- The last gear in the tilt drive of a sewer camera. It turns the camera's shaft through ±90°.
- Datum: the housing's face, square to the shaft.
- Shaft: 8 mm. A tolerance ring (8 × 9 × 4 mm) sits between shaft and gear, and slips at 1.2 N m to protect the motor. An E-clip, 12 mm across, keeps the gear on the shaft; its groove starts 4.6 mm out from the datum.
- Driving gear: module 0.8, 35 teeth, brass, 4 mm face, its axis 30.8 mm away, its teeth from 0.5 to 4.5 mm out from the datum.
- Bearing: 688, flush with the datum face. Only its inner ring, about 10.5 mm across, may be touched.
- Room: a pocket of 19 mm radius round the shaft, reaching 7.3 mm out from the datum.
- Speed: 36° a second. A dry, sealed space, greased once.
- 300 a year.

Axis distance and mate fix the teeth: 2 × 30.8 / 0.8 − 35 = 42. The gear is then 35.2 mm across the tips and clears the pocket by 1.4 mm.

The slipping ring limits the torque, so the tooth load can't exceed 1.2 / 0.0168 = 71 N. With a 4 mm face that gives 71 / (4 × 0.8 × 0.4) = 56 MPa at the root. Free-cutting brass C360 carries it, hobs cleanly and needs no rust protection.

The bore is a plain 9 mm for the tolerance ring, with a 0.4 mm lead-in on the outer side, where the ring enters. There is no key, since the gear must be able to slip.

A hub 10.5 mm across and 0.5 mm high rests on the bearing's inner ring and keeps the teeth off the housing, in line with the driving gear's. The whole gear is 4.5 mm thick and ends 0.1 mm short of the E-clip's groove.

CAD program (build123d, mm):

```python
"""Tilt gear."""

from math import acos, cos, degrees, pi, radians, sin, tan
from build123d import *

LEAD_IN = 0.4
PZ = (0, 0, 1)
NZ = (0, 0, -1)
CLUTCH_T = 0.5
FINE_MODULE = 0.8
TILT_TEETH = 42
FINE_W = 4


def level(z):
    return Plane.XY.offset(z)


def polar(r, angle):
    return r * cos(radians(angle)), r * sin(radians(angle))


def half_section(points):
    """The face through (r, z) points; a third number chamfers that corner."""
    outline = []
    for k, p in enumerate(points):
        here = Vector(p[0], 0, p[1])
        if len(p) == 2:
            outline.append(here)
        else:
            outline += [here + (Vector(q[0], 0, q[1]) - here).normalized() * p[2] for q in (points[k - 1], points[(k + 1) % len(points)])]
    return Face(Wire.make_polygon(outline))


def bored(spots, into, *profile):
    """A stepped hole at each spot: profile is (diameter, depth) from the mouth inward."""
    tool = Solid.revolve(half_section([(0, profile[0][1]), *((d / 2, z) for d, z in profile), (0, profile[-1][1])]), 360, Axis.Z)
    add([Plane(p, z_dir=into).location * tool for p in spots], mode=Mode.SUBTRACT)


def seat(spots, into, d, depth, *beyond):
    """A fitted bore with its lead-in."""
    bored(spots, into, (d + 2 * LEAD_IN, 0), (d, LEAD_IN), (d, depth), *beyond)


def rod(start, along, d, length, mode=Mode.ADD):
    with Locations(Plane(start, z_dir=along).location):
        Cylinder(d / 2, length, align=(Align.CENTER, Align.CENTER, Align.MIN), mode=mode)


def flank(module, teeth, backlash):
    """(radius, half the tooth's angle) along an involute flank of 20 degrees, from root to tip."""
    pitch = module * teeth / 2
    base, root, tip = pitch * cos(radians(20)), pitch - 1.25 * module, pitch + module
    involute = lambda r: tan(acos(base / r)) - acos(base / r)
    half = lambda r: degrees((pi * module / 2 - backlash) / (2 * pitch) + involute(pitch) - involute(max(r, base)))
    start = base if base > root + 0.1 else root
    return [(r, half(r)) for r in sorted({root, start, (start + tip) / 2, tip})]


def gear_outline(module, teeth):
    """A spur gear with a tooth on +x."""
    side, edges = flank(module, teeth, 0.08 * module), []
    for k in range(teeth):
        up, down = ([polar(r, k * 360 / teeth + s * a) for r, a in side] for s in (-1, 1))
        for points in (up, down):
            edges += [Edge.make_line(*points[:2])] * (len(side) == 4) + [Edge.make_three_point_arc(*points[-3:])]
        edges += [Edge.make_line(up[-1], down[-1]), Edge.make_line(down[0], polar(side[0][0], (k + 1) * 360 / teeth - side[0][1]))]
    return Face(Wire(edges))


teeth = TILT_TEETH
shaft = 8
hub_d = 10.5
hub = 0.5

with BuildPart() as p:
    extrude(level(hub) * gear_outline(FINE_MODULE, teeth), FINE_W, dir=PZ)
    rod((0, 0, 0), PZ, hub_d, hub)
    seat([(0, 0, hub + FINE_W)], NZ, shaft + 2 * CLUTCH_T, hub + FINE_W)

result = p.part
```
